A crushed ball in the launcher's feed duct has to be seen, and taken out by the user without tools. This part closes the opening made for that.

The duct is a level tube, 43 mm inside and 48 outside. Datum: its axis, with x = 0 at the middle of the opening. The opening removes the upper half of the tube, down to the axis, from x -44 to +44; its ends spread by 0.3 mm toward each side. On one side the duct carries two M4 threads at x ±54, 33.5 mm above the axis. Their faces lie in the upright plane through the axis and look toward the service door, from where the user works.

Balls of 40 mm roll past, pushed by up to 45 N in a jam. No step may catch them. Indoors, 3,000 a year.

Clear polycarbonate shows the stuck ball once the service door is open, before the hatch is lifted, and withstands being dropped. The hatch is a half tube with the duct's own 43 mm bore and 48 mm outside, so the way runs on without a step. It is 87.6 mm long at the crown, which leaves 0.2 mm at each end, and a little shorter toward the sides for draft.

An upright fin, 2.5 mm thick, runs along the top and lies against the two threaded faces. It has 4.4 mm slots that open downward. The user slackens two thumb screws and lifts the hatch out, so no screw need come out of its thread. Beyond the opening, the fin's lower edge stays 26 mm above the axis, clear of the tube.

The mould parts at the fin's flat face, and a slide from below forms the ball way.

The part in build123d (millimetres):

```python
"""Duct hatch. Lifts off when its two thumb screws are slackened from the door's side, so that a broken ball can be taken out.

The duct's axis lies at y = 0, z = 142, and the middle of the opening at x = 120; the door is toward +y."""

from math import atan2, copysign, cos, radians, sqrt, tan
from build123d import *

WALL = 2.5  # mouldings
BALL_BORE = 43  # for the ITTF 40 mm ball
FEED_X = 283
SHELF = 118
BALL_CIRCLE = 42
SPOUT_END = 72
DUCT_END = sqrt(FEED_X**2 - BALL_CIRCLE**2) - SPOUT_END - 0.3
DUCT_Z, DUCT_D, DUCT_BEND = SHELF + 24, 48, 60
HATCH_X, HATCH_SCREW_X, HATCH_SCREW_Z = (76, 164), (66, 174), DUCT_Z + 33.5
FOOT_Z = 204


def outline(corners, grow=0.0):
    """A closed wire through corners (x, y) or (x, y, radius), moved outward by grow."""
    spots = [Vector(c[0], c[1]) for c in corners]
    hand = copysign(1, sum(a.cross(b).Z for a, b in zip(spots, spots[1:] + spots[:1])))
    turns = []
    for k, corner in enumerate(corners):
        come, go = (spots[k] - spots[k - 1]).normalized(), (spots[(k + 1) % len(spots)] - spots[k]).normalized()
        angle = atan2(come.cross(go).Z, come.dot(go))
        out = Vector(come.Y + go.Y, -come.X - go.X).normalized() * hand
        tip = spots[k] + out * (grow / cos(angle / 2))
        way = copysign(1, angle * hand)
        r = max(corner[2] + grow * way, 0.2) if len(corner) > 2 and corner[2] else 0
        leg = r * abs(tan(angle / 2))
        turns.append((tip - come * leg, tip - out * (way * r * (1 / cos(angle / 2) - 1)), tip + go * leg, r))
    edges = []
    for (start, middle, end, r), following in zip(turns, turns[1:] + turns[:1]):
        if r:
            edges.append(Edge.make_three_point_arc(start, middle, end))
        if (following[0] - end).length > 1e-6:
            edges.append(Edge.make_line(end, following[0]))
    return Wire(edges)


def oblong(x0, x1, y0, y1, r=0):
    return [(x0, y0, r), (x1, y0, r), (x1, y1, r), (x0, y1, r)]


def both_sides(half):
    """The whole outline of which half is the side toward +y."""
    return half + [(x, -y, r) for x, y, r in reversed(half) if y]


def block(corners, z0, z1, draft=0.0, grow=0.0, plane=Plane.XY):
    """A prism that has its full size at z0 and narrows toward z1 by the draft."""
    foot = plane.offset(z0) * outline(corners, grow)
    if not draft:
        return Solid.extrude(Face(foot), plane.z_dir * (z1 - z0))
    return Solid.make_loft([foot, plane.offset(z1) * outline(corners, grow - abs(z1 - z0) * tan(radians(draft)))], ruled=True)


def across(corners, y0, y1, draft=0.0, grow=0.0):
    """The same for an outline in x and z that runs along y."""
    return block(corners, -y0, -y1, draft, grow, Plane.XZ)


def peg(d, start, end, draft=0.0):
    """A boss, pin or hole of diameter d at start that narrows toward end by the draft."""
    way = Vector(end) - Vector(start)
    plane = Plane(start, z_dir=way)
    if not draft:
        return Solid.make_cylinder(d / 2, way.length, plane)
    return Solid.make_cone(d / 2, d / 2 - way.length * tan(radians(draft)), way.length, plane)


def cut(*shapes):
    add(list(shapes), mode=Mode.SUBTRACT)


def duct_tube(d):
    top = DUCT_Z + DUCT_BEND
    bend = Solid.revolve(Face(Wire.make_circle(d / 2, Plane.XY.offset(top))), 90, Axis((DUCT_BEND, 0, top), (0, -1, 0)))
    return bend + peg(d, (DUCT_BEND, 0, DUCT_Z), (DUCT_END, 0, DUCT_Z)) + peg(d, (0, 0, top), (0, 0, FOOT_Z))


def hatch_room(flare, play=0.0):
    """The upper half of the duct between the hatch's ends, which lean by flare."""
    (x0, x1), half = HATCH_X, DUCT_D / 2 + 1
    side = [(x0 + play, 0, 0), (x0 + play - flare, half, 0), (x1 - play + flare, half, 0), (x1 - play, 0, 0)]
    return block(both_sides(side), DUCT_Z, DUCT_Z + half)


(x0, x1), (left, right), z = HATCH_X, HATCH_SCREW_X, HATCH_SCREW_Z
root, clear, top = DUCT_Z + 23, DUCT_Z + 26, z + 7.5
fin = [(left - 8, clear, 2), (x0 + 0.2, clear), (x0 + 0.2, root), (x1 - 0.2, root), (x1 - 0.2, clear), (right + 8, clear, 2), (right + 8, top, 6), (left - 8, top, 6)]
with BuildPart() as hatch:
    add([duct_tube(DUCT_D) & hatch_room(-0.3, 0.2), across(fin, 0, WALL)])
    cut(duct_tube(BALL_BORE), *[across(oblong(x - 2.2, x + 2.2, root, z + 2.2, 2.1), 0, WALL) for x in HATCH_SCREW_X])

result = hatch.part
```
